If the elbow of a palletizer arm overruns, this stop on the upper link must catch the lower link at 136 degrees to each side of straight. It sits on a milled seat, which reaches 195 mm from the elbow axis toward the column and is 258 mm wide, in the 27 mm gap between the links; a reducer flange of 111 mm radius fills the space round the axis. The lower link's striker is a 50 mm wide block between radii 115 and 165 mm. On each side the blow is taken by two crush dampers, 22 mm across and 30 high, with M6 x 10 studs, at 19 kN each. One stop per arm, 100 a year.

The dampers must meet the striker squarely, so the stop is a wedge with two slanted faces, each parallel to the striker's middle line at contact. That line lies 180 − 136 = 44 degrees from the link's, and the face stands 25 + 30 = 55 mm off it. The M6 threads sit 126 and 152 mm from the axis, measured along that line, within the striker's width.

The gap allows 25 mm of thickness. The block runs from 113 to 193 mm from the axis, 2 mm clear of the reducer.

Both dampers push with 38 kN. Two 16 mm dowels take this: 19 kN each, plus some 7 kN because the force passes 13 mm beside their middle. The two add at an angle, to about 120 MPa of shear in the worse dowel. Their holes are reamed through stop and seat together, so that both bear. Two sunk M10 screws hold the stop up and keep it from tilting: the dampers push 12.5 mm below the seat, and these 475 N m, over a lever of about 80 mm, pull each screw with some 3 kN, which an M10 carries with ease.

It is laser cut from S235, drilled, counterbored and blackened.

The model, in build123d:

```python
"""Elbow stop. Lies on the reducer's seat, between the links; z looks down."""

from build123d import *

ELBOW_RANGE = 135
PITCH = {3: 0.5, 4: 0.7, 5: 0.8, 6: 1, 8: 1.25, 10: 1.5, 12: 1.75, 14: 2, 16: 2}
CORE = {3: 2.5, 4: 3.3, 5: 4.2, 6: 5, 8: 6.8, 10: 8.5, 12: 10.2, 14: 12, 16: 14}
CLEAR = {3: 3.4, 4: 4.5, 5: 5.5, 6: 6.6, 8: 9, 10: 11, 12: 13.5, 16: 17.5}
COUNTERBORE, SUNK = {5: 10, 10: 18, 12: 20}, {10: 11, 12: 12.5}
REDUCER_SEAT_L = 195
ELBOW_STRIKER = (50, 50, 30)
ELBOW_BUFFER, ELBOW_BUFFER_RADII = (22, 30, 6, 10), (126, 152)  # it meets two dampers 1 degree past each end of the range; they take 590 J, and the loaded arm brings 450 with the motor at its peak
ELBOW_STOP_ANGLE, ELBOW_STOP_FACE = 180 - ELBOW_RANGE - 1, ELBOW_STRIKER[1] / 2 + ELBOW_BUFFER[1]
ELBOW_STOP_X, ELBOW_STOP_W, ELBOW_STOP_T, ELBOW_DOWEL_D = (113, REDUCER_SEAT_L - 2), 150, 25, 16
ELBOW_STOP_SCREWS, ELBOW_STOP_DOWELS, ELBOW_STOP_THREAD = [(137, -14), (137, 14)], [(175, -35), (175, 35)], 13
X = Vector(1, 0, 0)
Y = Vector(0, 1, 0)
UP = (Align.CENTER, Align.CENTER, Align.MIN)
DOWN = (Align.CENTER, Align.CENTER, Align.MAX)


def on(origin, x, z):
    """The place at origin whose own x and z point the given ways."""
    return Plane(origin, x_dir=x, z_dir=z).location


def at_height(points, z):
    return Locations(*[(x, y, z) for x, y in points])


def drilled_depth(d, depth):
    return depth + round(3 * PITCH[d])


def tapped_hole(d, depth):
    """A blind thread, with its core hole three pitches deeper."""
    Cylinder(d / 2, depth, align=DOWN, mode=Mode.SUBTRACT)
    Cylinder(CORE[d] / 2, drilled_depth(d, depth), align=DOWN, mode=Mode.SUBTRACT)


def elbow_buffer_seats():
    """Two on each slanted face of the elbow's stop; they point along the striker's way."""
    return [Rot(0, 0, s * ELBOW_STOP_ANGLE) * on((radius, -s * ELBOW_STOP_FACE, ELBOW_STOP_T / 2), X, s * Y) for s in (-1, 1) for radius in ELBOW_BUFFER_RADII]


inner, outer = ELBOW_STOP_X
with BuildPart() as stop:
    with Locations((inner, 0)):
        Box(outer - inner, ELBOW_STOP_W, ELBOW_STOP_T, align=(Align.MIN, Align.CENTER, Align.MIN))
    with Locations(*elbow_buffer_seats()):
        Box(ELBOW_STOP_W, 2 * ELBOW_STOP_T, ELBOW_STOP_FACE, align=UP, mode=Mode.SUBTRACT)
        tapped_hole(ELBOW_BUFFER[2], ELBOW_STOP_THREAD)
    with at_height(ELBOW_STOP_SCREWS, ELBOW_STOP_T):
        CounterBoreHole(CLEAR[10] / 2, COUNTERBORE[10] / 2, SUNK[10])
    with Locations(*ELBOW_STOP_DOWELS):
        Hole(ELBOW_DOWEL_D / 2)

result = stop.part
```
